Four legs carry a 26 kg drone, and this part joins one leg to the underside of the frame. Datum: the point where the leg's axis meets the frame's lower face; x outboard, z down.

The leg is an 18 mm h9 carbon tube that leans outward by 15°. Its end lies 13.3 mm along the axis from the datum. It has 3.1 mm holes on the outboard side, 5 and 16 mm from its end, and one on each flank at 11 mm.

The frame's outboard edge lies at x 6.8. Two M4 bolts come down through the frame: one at x 2.3, reaching 7 mm below it, and one at x -10.7. The second continues into an 8 mm round post, whose top is at z 22.5 and needs locating. The battery slides past at x -15.7.

A hard landing pushes the skid up with 255 N, 109 mm outboard. Grass, mud and rain. 800 a year.

The landing load tries to lever the socket off the frame about the frame's outboard edge, at x 6.8. That puts roughly 1.5 kN into the inner bolt (255 N x 102 mm / 17.5 mm), so I want a solid block with both bolts in line across it. It is milled from 6061: the profile first, then the leg's bore on an angle plate at 15°. It is anodised against mud.

The bore is 18.05 mm and 28 mm deep, with about 4 mm of metal on the flanks and 2.5 mm round the mouth. Four M3 screws enter the tube's holes from three sides and keep it from pulling out or turning.

The outer bolt has a blind M4 thread above the bore, with about 3 mm of metal left between them. The inner bolt passes through a 23 mm thick ledge. Under that ledge an 8.2 mm recess, 0.5 mm deep, locates the post. The inboard face stops at x -14.2, which leaves the battery 1.5 mm.

The part in FreeCAD (millimetres):

```python
"""Leg socket. The origin is the brief's datum, with x outboard, but z points up here."""

import math
import FreeCAD as App
import Part
from FreeCAD import Vector

ARM_Z = 450  # arm axes above the floor
LEAD = 0.5  # lead-in chamfers
SMALL_BLEND = 4.2
PITCH = {2: 0.4, 2.5: 0.45, 3: 0.5, 4: 0.7, 5: 0.8, 8: 1.25}
CLEAR = {2: 2.4, 2.5: 2.9, 3: 3.4, 4: 4.5, 5: 5.5}
PLATE_T, FRAME_GAP = 3, 42
LOWER_Z = ARM_Z - FRAME_GAP / 2 - PLATE_T
SKID_X = 210
SPLAY = 15
LEG_D = 18
LEG_TO = 407
SLEEVE_D = 40
SKID_Z = SLEEVE_D / 2
LEG_SOCKET_HALF, LEG_SOCKET_W, LEG_SOCKET_MOUTH, LEG_COLLAR_H = 12, 26, 379, 7
LEG_SCREW_Z, LEG_SIDE_SCREW_Z = (391, 402), 396
LEG_SOCKET_INNER, LEDGE_Z, HANGER_X, LEG_BOLT_X = 87, 403, 90.5, 103.5
HANGER_D = 8
X, Y, Z = Vector(1, 0, 0), Vector(0, 1, 0), Vector(0, 0, 1)
LEG_FRAME = App.Placement(Vector(SKID_X, 0, SKID_Z), App.Rotation(Y, -SPLAY))


def tan(degrees):
    return math.tan(math.radians(degrees))


def spot(place, *point):
    """A point of a placed frame, in the frame that holds it."""
    return place.multVec(Vector(*point))


def way(place, direction):
    return place.Rotation.multVec(direction)


def hole(at, along, d, depth, **more):
    """A hole from its mouth inward; more: tap and tap_depth, countersink."""
    return {"at": Vector(at), "along": Vector(along), "d": d, "depth": depth, **more}


def tapped(at, along, size, length, through=False):
    pitch = PITCH[size]
    return hole(at, along, round(size - pitch, 2), length + (0 if through else 2 * pitch), tap=size, tap_depth=length)


def cut_holes(piece, *groups):
    """Cuts the holes from the piece; threads stand at their major diameter."""
    for h in (h for group in groups for h in group):
        piece = piece.cut(Part.makeCylinder(h["d"] / 2, h["depth"], h["at"], h["along"]))
        if "tap" in h:
            piece = piece.cut(Part.makeCylinder(h["tap"] / 2, h["tap_depth"], h["at"], h["along"]))
        if "countersink" in h:
            piece = piece.cut(Part.makeCone(h["countersink"] / 2, h["d"] / 2, (h["countersink"] - h["d"]) / 2, h["at"], h["along"]))
    return piece


LEG_TOP = spot(LEG_FRAME, 0, 0, (LOWER_Z - SKID_Z) / math.cos(math.radians(SPLAY)))
LEG_SOCKET_FRAME = App.Placement(LEG_TOP * -1, App.Rotation()) * LEG_FRAME  # the leg's frame, seen from the socket's top face
LEG_BORE = [hole(spot(LEG_SOCKET_FRAME, 0, 0, LEG_SOCKET_MOUTH), way(LEG_SOCKET_FRAME, Z), LEG_D + 0.05, LEG_TO - LEG_SOCKET_MOUTH, countersink=LEG_D + 1)]
LEG_SCREW_HOLES = [tapped(spot(LEG_SOCKET_FRAME, LEG_SOCKET_HALF, 0, z), way(LEG_SOCKET_FRAME, X * -1), 3, 3.5, through=True) for z in LEG_SCREW_Z]
LEG_SIDE_HOLES = [tapped(spot(LEG_SOCKET_FRAME, 0, s * LEG_SOCKET_W / 2, LEG_SIDE_SCREW_Z), Y * -s, 3, 4.5, through=True) for s in (1, -1)]
LEG_BOLT_HOLE = [tapped((LEG_BOLT_X - LEG_TOP.x, 0, 0), Z * -1, 4, 8.2)]
HANGER_HOLE = [hole((HANGER_X - LEG_TOP.x, 0, 0), Z * -1, CLEAR[4], LOWER_Z - LEDGE_Z)]
HANGER_SEAT = [hole((HANGER_X - LEG_TOP.x, 0, LEDGE_Z - LOWER_Z - 5), Z, HANGER_D + 0.2, 5 + LEAD)]


def corner(x, z):
    p = spot(LEG_SOCKET_FRAME, x, 0, z)
    return p.x, p.z


half, ledge, inner = LEG_SOCKET_HALF / math.cos(math.radians(SPLAY)), LEDGE_Z - LOWER_Z, LEG_SOCKET_INNER - LEG_TOP.x
root, shoulder = (-half - ledge * tan(SPLAY), ledge), LEG_SOCKET_MOUTH + LEG_COLLAR_H

side = [(inner, 0), (inner, ledge), root, corner(-LEG_SOCKET_HALF, shoulder), corner(LEG_SOCKET_HALF, shoulder), (half + 2 * tan(SPLAY), -2), (half - 2, 0)]
points = [Vector(x, -LEG_SOCKET_W / 2, z) for x, z in side]
socket = Part.Face(Part.makePolygon(points + points[:1])).extrude(Vector(0, LEG_SOCKET_W, 0))
root_edges = [e for e in socket.Edges if e.CenterOfMass.distanceToPoint(Vector(root[0], 0, root[1])) < 0.01]
socket = socket.makeFillet(SMALL_BLEND, root_edges)

collar_w = 2 * LEG_SOCKET_HALF - 1
collar = Part.makeBox(collar_w, collar_w, LEG_COLLAR_H, Vector(-collar_w / 2, -collar_w / 2, LEG_SOCKET_MOUTH))
collar = collar.makeFillet(6, [e for e in collar.Edges if abs(e.Length - LEG_COLLAR_H) < 0.01])
socket = socket.fuse(collar.transformed(LEG_SOCKET_FRAME.toMatrix())).removeSplitter()

socket = cut_holes(socket, LEG_BORE, LEG_SCREW_HOLES, LEG_SIDE_HOLES, LEG_BOLT_HOLE, HANGER_HOLE, HANGER_SEAT)

result = socket.removeSplitter()
Part.show(result)
```
